- Upright shaft that carries the pinion turning a trolley's deck. 20 a year.
- Datum: the pinion's underside, z = 0, upwards positive.
- Pinion: bore 25, hub from 0 to 35, key 8 × 7 × 28; 85 mm pitch diameter, mesh centred at 22. An end washer with an M8 screw holds it down.
- Flange bearing: bore 25, inner ring from −60.3 to −26.2, centre at −46. It must bear up against the shaft.
- Worm gearbox: hollow shaft, bore 25, from −109 to −221, key 8 × 7 × 50 centred at −165. The shaft must float in it lengthwise.
- Encoder: bore 12, from −237 to −265.
- A limiter in the gearbox slips at 140 N m, in both directions.
- Guarded, indoors.

At 140 N m the teeth push with 140 / 0.0425 = 3.3 kN, or 3.5 kN with the radial part. That acts 68 mm above the bearing's centre, so the shaft sees 240 N m there: 157 MPa of bending and 46 of torsion in 25 mm. The bores fix the diameter, so strength must come from the steel, and I choose 42CrMo4.

A 32 mm collar from −26.2 to 0 seats the pinion above and meets the bearing's inner ring below, which settles the height. The top ends at 34, 1 mm below the hub's face, so the washer clamps the pinion.

Below the bearing the shaft stays at 25 mm to −220, with only a key in the gearbox, and so floats. A 12 mm tail runs on to −263 for the encoder. The shaft is turned in one piece, and two keyseats are milled.

The model, in build123d:

```python
"""Pinion shaft."""

import math
from collections import namedtuple
from build123d import *

Key = namedtuple("Key", "width height length shaft_depth hub_depth")  # DIN 6885 A
Insert = namedtuple("Insert", "bore rim length short sphere width grub grub_length grub_from_end")  # UC insert bearing
Drilling = namedtuple("Drilling", "place d depth tapped blind reamed", defaults=[False])
SLIP = 0.03  # play of a slip fit, off the shaft
PITCH = {4: 0.7, 5: 0.8, 6: 1, 8: 1.25, 10: 1.5, 12: 1.75, 14: 2}
END_THREAD = 3  # depth of the thread in a shaft's end, in diameters
WHEEL_FLANGE_D = 166
AXLE_Z = WHEEL_FLANGE_D / 2
PILLOW_H = 54
PAD_T = 16
TUBE_H = 140
FRAME_BOTTOM = AXLE_Z + PILLOW_H + PAD_T
FRAME_TOP = FRAME_BOTTOM + TUBE_H
OUTPUT_D = 25
SEAT_T = 15
SEAT_FACING = 1
SEAT_TOP = FRAME_TOP + SEAT_T
STOOL_H = 44
RING_Z = SEAT_TOP - SEAT_FACING + STOOL_H
MODULE = 5
RING_TEETH = 86
PINION_TEETH = 17
PINION_X = -MODULE * (RING_TEETH + PINION_TEETH) / 2
PINION_Z = RING_Z + 4
PINION_W = 42
PINION_RECESS = 7
PINION_KEY = Key(8, 7, 28, 4, 3.3)
PINION_SHOULDER_D = 32
SLEW_PLATE_T = 15
ENCODER_BORE = 12
ENCODER_SHAFT_END = 45
WORM_BOX_W = 106
WORM_PILOT_H = 3
GEARBOX_KEY = Key(8, 7, 50, 4, 3.3)
SPACER_L = 35
UC205 = Insert(25, 33.7, 34.1, 14.3, 52, 17, 6, 5, 5)
OVAL_CENTRE = 16
EAST = (1, 0, 0)
WEST = (-1, 0, 0)
NORTH = (0, 1, 0)
UP = (0, 0, 1)
DOWN = (0, 0, -1)
BELOW = (Align.CENTER, Align.CENTER, Align.MAX)


def at(origin, z_dir=UP, x_dir=None):
    """A place whose z axis points along z_dir."""
    return Location(Plane(origin, x_dir=x_dir or (NORTH if abs(z_dir[0]) == 1 else EAST), z_dir=z_dir))


def drill(holes):
    """Cuts the holes; a blind one runs on at its core size and ends in the drill's point."""
    for hole in holes:
        with Locations(hole.place):
            Cylinder(hole.d / 2, hole.depth, align=BELOW, mode=Mode.SUBTRACT)
            if hole.blind:
                pitch = PITCH[hole.d] if hole.tapped else 0
                core, depth = (hole.d - pitch) / 2, hole.depth + 3 * pitch
                Cylinder(core, depth, align=BELOW, mode=Mode.SUBTRACT)
                with Locations((0, 0, -depth)):
                    Cone(0, core, core * math.tan(math.radians(20)), align=BELOW, mode=Mode.SUBTRACT)


def end_threads(d, bottom, top):
    return [Drilling(place, d, END_THREAD * d, True, True) for place in (at((0, 0, bottom), DOWN), at((0, 0, top)))]


def half_section(*points):
    with BuildSketch(Plane.XZ) as section:
        Polygon(*points, align=None)
    return section.sketch


def stepped(start, *steps):
    """The half section of a shaft from its steps: (diameter, end)."""
    starts = [start, *(end for _, end in steps)]
    return half_section((0, start), *((d / 2, z) for (d, end), begin in zip(steps, starts) for z in (begin, end)), (0, starts[-1]))


def rims(part, *circles):
    """The round edges at (diameter, z)."""
    return [e for e in part.edges().filter_by(GeomType.CIRCLE) if any(abs(2 * e.radius - d) < 0.005 and abs(e.arc_center.Z - z) < 0.005 for d, z in circles)]


def keyseat(key, shaft_d, z):
    with BuildSketch(Plane.YZ.offset(shaft_d / 2 - key.shaft_depth)) as slot:
        with Locations((0, z)):
            SlotOverall(key.length, key.width, rotation=90)
    return slot.sketch


SLEW_PLATE_Z = FRAME_TOP - SLEW_PLATE_T
SLEW_GEARBOX = at((PINION_X, 0, SLEW_PLATE_Z - SPACER_L), DOWN, WEST)
PINION_SHAFT_TOP = PINION_W - PINION_RECESS - 1
PINION_SHAFT_SHOULDER = FRAME_TOP + OVAL_CENTRE - UC205.short + UC205.length - PINION_Z
PINION_SHAFT_KEY_Z = SLEW_PLATE_Z - SPACER_L - WORM_BOX_W / 2 - PINION_Z
PINION_SHAFT_BOTTOM = PINION_SHAFT_KEY_Z - WORM_BOX_W / 2 - WORM_PILOT_H + 1
ENCODER = SLEW_GEARBOX * Pos(0, 0, WORM_BOX_W)
PINION_SHAFT_TIP = ENCODER.position.Z - ENCODER_SHAFT_END - PINION_Z
PINION_SHAFT_THREAD = end_threads(8, PINION_SHAFT_BOTTOM, PINION_SHAFT_TOP)[1]  # the lower end floats in the gearbox's hollow shaft
PINION_SHAFT_KEYSEATS = [(GEARBOX_KEY, OUTPUT_D, PINION_SHAFT_KEY_Z), (PINION_KEY, OUTPUT_D, PINION_SHAFT_TOP / 2)]

seat, tip = OUTPUT_D - SLIP, ENCODER_BORE - SLIP
with BuildPart() as shaft:
    revolve(stepped(PINION_SHAFT_TIP, (tip, PINION_SHAFT_BOTTOM), (seat, PINION_SHAFT_SHOULDER), (PINION_SHOULDER_D, 0), (seat, PINION_SHAFT_TOP)), Axis.Z)
    chamfer(rims(shaft, (tip, PINION_SHAFT_TIP), (seat, PINION_SHAFT_BOTTOM), (seat, PINION_SHAFT_TOP), (PINION_SHOULDER_D, 0), (PINION_SHOULDER_D, PINION_SHAFT_SHOULDER)), 0.5)
    for key, d, z in PINION_SHAFT_KEYSEATS:
        extrude(keyseat(key, d, z), amount=key.height, mode=Mode.SUBTRACT)
    drill([PINION_SHAFT_THREAD])

result = shaft.part
```
